This is the cloth under a thumb actuator, from the hand to the middle of the thumb. It keeps the actuator's fixings on the thumb and carries the reaction when it pushes.

Measure from the back face of the actuator's root block, which is 17 mm wide and stands on the strip's start. A heel behind that face is sewn to the glove's thumb wing, and its stitches miss the strip, so your strip's start is sewn to the wing by itself. Plastic feet 17 mm wide are sewn on, centred at 31 and 51 mm. The next strip butts against yours under the second foot, at 51 mm. A thumb sleeve 34 mm wide begins there, and its sides are sewn to the strips' edges with a 0.8 mm seam allowance.

The thumb's base joint lies under 31 mm, 11.75 mm below the strip's underside, and bends up to 35°. The pull along the strip reaches 18 N. Sweat, daily use. 20,000 a year.

Bending by 35° at 12.75 mm, in the middle of a 2 mm cloth, makes the back of the thumb 7.8 mm longer, about 15% of this strip. A woven tape would stop the joint, so I use 2 mm neoprene faced with stretch jersey. At 19 mm wide it carries 18 / (19 x 2) = 0.5 MPa.

The strip is 50.8 mm long and starts 0.2 mm ahead of the block's back face. The 19 mm width leaves 1 mm of cloth on each side of the first foot. From 31 mm on, both edges flare in straight lines to 35.3 mm at the far end, where they meet the sleeve's width plus its seam allowance. The flare brings the sleeve's pull in gradually, without a notch where a tear could start. The two corners at the hand have a 2 mm radius. It is flat, so a steel-rule die cuts it in one stroke.

The model, in OpenSCAD:

```openscad
// Thumb knuckle strip.

$fn = 96;

STRIP_T = 2;
FOLD = 2.8;
HOLDER_L = 6;
ROOT_L = 14;
TIP_L = 13;
STRIP_W = 19;
SEAM_W = 0.8;

// The thumb
base_folds = 5;
tip_folds = 4;
sleeve_l = 44;
sleeve_w = 34;  // at the sleeve's mouth
corner_r = 2;

// Places along the straight digit, from its root block
base_reach = base_folds * FOLD + HOLDER_L;  // from a joint to the middle of the next holder
tip_reach = tip_folds * FOLD + HOLDER_L;
first = 0.2;
last = ROOT_L - HOLDER_L / 2 + 2 * base_reach;
tip = last + 2 * tip_reach - HOLDER_L / 2 + TIP_L;
mouth = tip - sleeve_l;
flare = mouth - 20;

// Half the strip's width: it widens to take the sleeve.
function edge(s) =
    STRIP_W / 2 + (sleeve_w / 2 + SEAM_W - STRIP_W / 2)
    * min(max((s - flare) / (mouth - flare), 0), 1);

module strip_outline() {
    // rounded end at the root
    hull()
        for (side = [-1, 1])
            translate([corner_r, side * (edge(first) - corner_r)])
                circle(r = corner_r);

    polygon([
        [corner_r, -edge(first)],
        [flare - first, -edge(flare)],
        [last - first, -edge(last)],
        [last - first, edge(last)],
        [flare - first, edge(flare)],
        [corner_r, edge(first)]
    ]);
}

translate([0, 0, -STRIP_T])
    linear_extrude(height = STRIP_T)
        strip_outline();
```
